Inner sheet of a microwave oven's door. Datum: centre of the chamber's mouth; y forward from the door's rear face.
- Hinge arms, inner faces at x ±219: M5 threads at y 9, z −23 and 97. M6 screw ends stand 3 mm out of them at z −53, 7 and 67.
- Below z −63, hinge parts fill the space beyond x ±203.
- The front frame lies 2 mm behind the rear face; this gap must be adjustable.
- Silicone buffers, 8 mm across, stand between the front frame and the arms at x ±221, z 130.
- A pan, 321 × 206 mm, closes the middle. Round it runs a choke channel, 29 mm wide, welded to this part. The 10 mm next to the pan stay open. The rest needs a roof that stops 2,450 MHz waves from running along the channel.
- The door's skin closes over the top at z 145.
- Cooling air enters low at the hinges and must leave near the top.
- Steam, heat, 1,500 a year.

The choke sets the pattern. The liner has a window of 341 × 226 mm, 10 mm larger than the pan on every side, which is the open mouth. The next 19 mm roof the channel. They are cut into fingers by 2 mm slots every 16 mm, about an eighth of the 122 mm wavelength, so that a wave cannot run along an unbroken edge. A slot at 45° does the same in each corner.

Only a laser cuts 72 such slots cheaply without a tool. The sheet is 1 mm 304, which welds to the channel and stands steam.

Flanges 19 mm deep fold forward at the sides and top. They stiffen the face, and the side ones bolt to the arms. Their holes are 6 mm for M5, so the gap to the frame can be set by 0.5 mm either way. 8 mm holes clear the M6 screw ends.

Below the flanges the sheet narrows to x ±201, between the hinges. Five slots, 64 × 3 mm, let the air out near the top.

The part in CadQuery (millimetres):

```python
"""Door liner.

The origin lies 325 mm below the brief's datum and 2 mm behind it; y runs to the rear.
"""

import cadquery as cq

THIN = 1
PLATE = 6
BASE_X = 207
CAVITY_X = 152.5
CAVITY_Z = 230
JET_Z = CAVITY_Z + 185
JET_T = 3
MOUTH_TOP = JET_Z + JET_T + 2
DOOR_X, DOOR_FACE, DOOR_BACK, DOOR_Z = 226, -25, -2, (179, 471)
DOOR_HOLES = (272, 332, 392)
PAN_LAP, PAN_Z = 8, (CAVITY_Z + MOUTH_TOP) / 2
PAN = 2 * (CAVITY_X + PAN_LAP), MOUTH_TOP - CAVITY_Z + 2 * PAN_LAP
CHOKE_W = 29
CHOKE_MOUTH = 10
FINGER_PITCH = 16
FINGER_GAP = 2
PIVOT_Y = -11
PIVOT_Z = 188
ARM_X = DOOR_X - THIN - PLATE
HINGE_GAP = (175, 262)
LINER_HOLES = (302, 422)
BUFFER_Z = 455


def both(half):
    return -half, half


def block(x, y, z):
    size = [b - a for a, b in (x, y, z)]
    return cq.Workplane("XY").box(*size, centered=False).translate((x[0], y[0], z[0]))


def row(count, pitch=10):
    return [pitch * (i - (count - 1) / 2) for i in range(count)]


def pierce(d, heights):
    """Holes through both side flanges."""
    points = [(PIVOT_Y, z) for z in heights]
    return cq.Workplane("YZ").pushPoints(points).circle(d / 2).extrude(DOOR_X, both=True)


inner, top, lip = DOOR_BACK - THIN, DOOR_Z[1] - THIN, DOOR_FACE + 4
x, z = (side / 2 + CHOKE_MOUTH for side in PAN)
finger = CHOKE_W - CHOKE_MOUTH
across, upright = (row(int(side / FINGER_PITCH) + 1, FINGER_PITCH) for side in PAN)

# bolted to the arms, and set to its gap before the skin goes on
side_span = (HINGE_GAP[1], BUFFER_Z - 15)
sides = (
    block(both(ARM_X), (lip, DOOR_BACK), side_span)
    .edges("|Z and >Y").fillet(2 * THIN)
    .cut(block(both(ARM_X - THIN), (lip, inner), side_span).edges("|Z and >Y").fillet(THIN))
)
head = (
    block(both(ARM_X - 5), (lip, DOOR_BACK), (HINGE_GAP[1], top))
    .edges("|X and >Y and >Z").fillet(2 * THIN)
    .cut(
        block(both(ARM_X - 5), (lip, inner), (HINGE_GAP[1], top - THIN))
        .edges("|X and >Y and >Z").fillet(THIN)
    )
)
liner = (
    sides.union(head)
    .union(block(both(BASE_X - 6), (inner, DOOR_BACK), (PIVOT_Z - 2, top - 5)))
    .cut(block(both(x), both(5), (PAN_Z - z, PAN_Z + z)))
)

gaps = (
    (0, [(u, v) for u in both(x) for v in upright]),
    (90, [(u, v) for u in across for v in both(z)]),
    (45, [(x, z), (-x, -z)]),
    (-45, [(x, -z), (-x, z)]),
)
for angle, points in gaps:
    liner = liner.cut(
        cq.Workplane("XZ", origin=(0, DOOR_BACK, PAN_Z))
        .pushPoints(points)
        .slot2D(2 * finger, FINGER_GAP, angle)
        .extrude(5, both=True)
    )

# cooling air from the hinge slots leaves the door here
liner = liner.cut(
    cq.Workplane("XZ", origin=(0, inner, top - 7))
    .rarray(72, 1, 5, 1)
    .slot2D(64, 3)
    .extrude(5, both=True)
)
liner = liner.cut(pierce(6, LINER_HOLES)).cut(pierce(8, DOOR_HOLES))

result = liner
```
